Three insulated cores, each 1.4 mm across and side by side at 2 mm pitch, leave a waterproof housing through its end wall. Your part seals them there to IP67 and keeps a tug on the cable from reaching the solder joints.

The wall is aluminium, 3.2 mm thick and flat inside over a width of 7.3 mm, centred on the slot; beyond that it rounds into the side walls at 2.2 mm radius. Its slot is 7 mm wide and 3 mm high with round ends. Take the slot's centre on the inner face as datum: the housing's floor is 2.7 mm below it. Outside, the part may stand out by up to 1.2 mm and be 9 mm wide, because the housing drops into a bay with a notch of that size.

The cores are bonded in before fitting, and the part is then drawn into the slot from inside. It meets water and grease at -20 to +60 °C. 5,000 a year.

NBR stands both grease and water, and a two-part mould gives the whole shape in one piece.

The neck is as long as the wall, 3.2 mm, and 0.2 mm larger than the slot on every side, so it seals by its own squeeze.

A pull on the cable acts outward. The flange therefore lies inside: 8.4 x 4.4 mm and 0.8 mm thick, it bears on the wall and stays 0.5 mm above the floor. Each end reaches 0.55 mm past the flat, where the rounded corner rises by 0.07 mm; the rubber gives by that much.

Outside, a bead 0.4 mm larger than the slot all round snaps behind the wall and stops the grommet slipping back. It stands out 1 mm and is 7.8 mm wide, within the notch. Its end is coned down to 0.2 mm a side under the slot, so it finds its way in when drawn from inside.

Three 1.4 mm holes at 2 mm pitch fit the cores closely for bonding.

CAD program (FreeCAD, mm):

```python
"""Cable grommet. Origin in the inner face of the wall; z points into the case. The bead's cone leads it through the slot."""

import FreeCAD as App
import Part
from FreeCAD import Vector

CASE_L = 40
SMALL_LEAD_IN = 0.2
TUB_END = 16.8
LEAD_D = 1.4
LEAD_PITCH = 2
GROMMET_SLOT, GROMMET_SQUEEZE, GROMMET_FLANGE, GROMMET_FLANGE_T = (7, 3), 0.2, 0.7, 0.8  # the flange lies inside, and takes a pull on the lead
GROMMET_BEAD, GROMMET_BEAD_T = 0.4, 1


def edges_at(part, z):
    return [e for e in part.Edges if abs(e.CenterOfMass.z - z) < 1e-4]


def grown(by, z, height):
    length, width = [size + 2 * by for size in GROMMET_SLOT]
    r = width / 2
    x = length / 2 - r
    outline = Part.Wire([
        Part.LineSegment(Vector(-x, -r, z), Vector(x, -r, z)).toShape(),
        Part.Arc(Vector(x, -r, z), Vector(x + r, 0, z), Vector(x, r, z)).toShape(),
        Part.LineSegment(Vector(x, r, z), Vector(-x, r, z)).toShape(),
        Part.Arc(Vector(-x, r, z), Vector(-x - r, 0, z), Vector(-x, -r, z)).toShape(),
    ])
    return Part.Face(outline).extrude(Vector(0, 0, height))


wall = CASE_L / 2 - TUB_END
bottom = -wall - GROMMET_BEAD_T

flange = grown(GROMMET_FLANGE, 0, GROMMET_FLANGE_T)
flange = flange.makeFillet(GROMMET_FLANGE_T / 2, edges_at(flange, GROMMET_FLANGE_T))
neck = grown(GROMMET_SQUEEZE, -wall, wall)
bead = grown(GROMMET_BEAD, bottom, GROMMET_BEAD_T)
bead = bead.makeChamfer(GROMMET_BEAD + SMALL_LEAD_IN, edges_at(bead, bottom))
grommet = flange.multiFuse([neck, bead]).removeSplitter()

for i in (-1, 0, 1):
    hole = Part.makeCylinder(LEAD_D / 2, GROMMET_FLANGE_T - bottom + 2, Vector(i * LEAD_PITCH, 0, bottom - 1))
    grommet = grommet.cut(hole)

result = grommet
Part.show(result)
```
